Two joints of a welding robot need a last stop, should the controller fail. A steel tooth, 10 mm thick, swings against a pin that stands in a casting. One pin must serve both joints.

1. Holes: reamed to 20 mm. At joint 1 the pin goes 48 mm deep, at joint 2 59 mm. It must stay put without a screw.
2. The tooth's near face passes 33 mm from the hole's mouth at joint 1, and 22 mm at joint 2.
3. A soft sleeve, 25 mm long with a bore of 19.4, sits on the pin, centred on the tooth.
4. The drives can push with 17 kN at joint 1 and 21 kN at joint 2. The pin must hold this.
5. A full-speed hit brings up to 620 J. The pin may then be spoilt, but no piece may fly off.
6. 240 a year.

The worst steady push is at joint 1: 17 kN, 38 mm from the mouth, makes 646 N m. A 20 mm pin feels about 820 MPa at its surface, which is a little past yield. The whole section gives way only at about 1,000 N m, so the pin holds.

That same figure sets how it fails. Bending absorbs 1,000 J per radian, so 620 J folds it by about 36°. The steel must bend that far without breaking, hence heat-treated 42CrMo4 rather than a fully hardened pin.

It is turned from bar, 105 mm long. That leaves 14 mm beyond the tooth at either joint, and the sleeve needs 7.5. The first 42 mm are ground to 20.04 for a press fit, which lies wholly inside even the shallower hole. The rest is a plain 20 mm, so the sleeve slides on with a light grip. Both ends have a 1 mm chamfer.

The model, in OpenSCAD:

```openscad
// Stop pin. z = 0 is the end that sits deep in the hole; the hole's mouth lies at z = 48 at joint 1 and at z = 59 at joint 2.

$fn = 96;

STOP_PIN = [20, 105];
STOP_PIN_FIT = 44;
STOP_PRESS = 0.04;

// Points (radius, height) of the pin's half section.
function stop_pin_profile(d, length) =
    let (r = d / 2, fit = (d + STOP_PRESS) / 2)
    [
        [0, 0],
        [r - 1, 0],
        [fit, 1],
        [fit, STOP_PIN_FIT - 2],
        [r, STOP_PIN_FIT],
        [r, length - 1],
        [r - 1, length],
        [0, length]
    ];

module stop_pin(size) {
    rotate_extrude()
        polygon(stop_pin_profile(size[0], size[1]));
}

stop_pin(STOP_PIN);
```
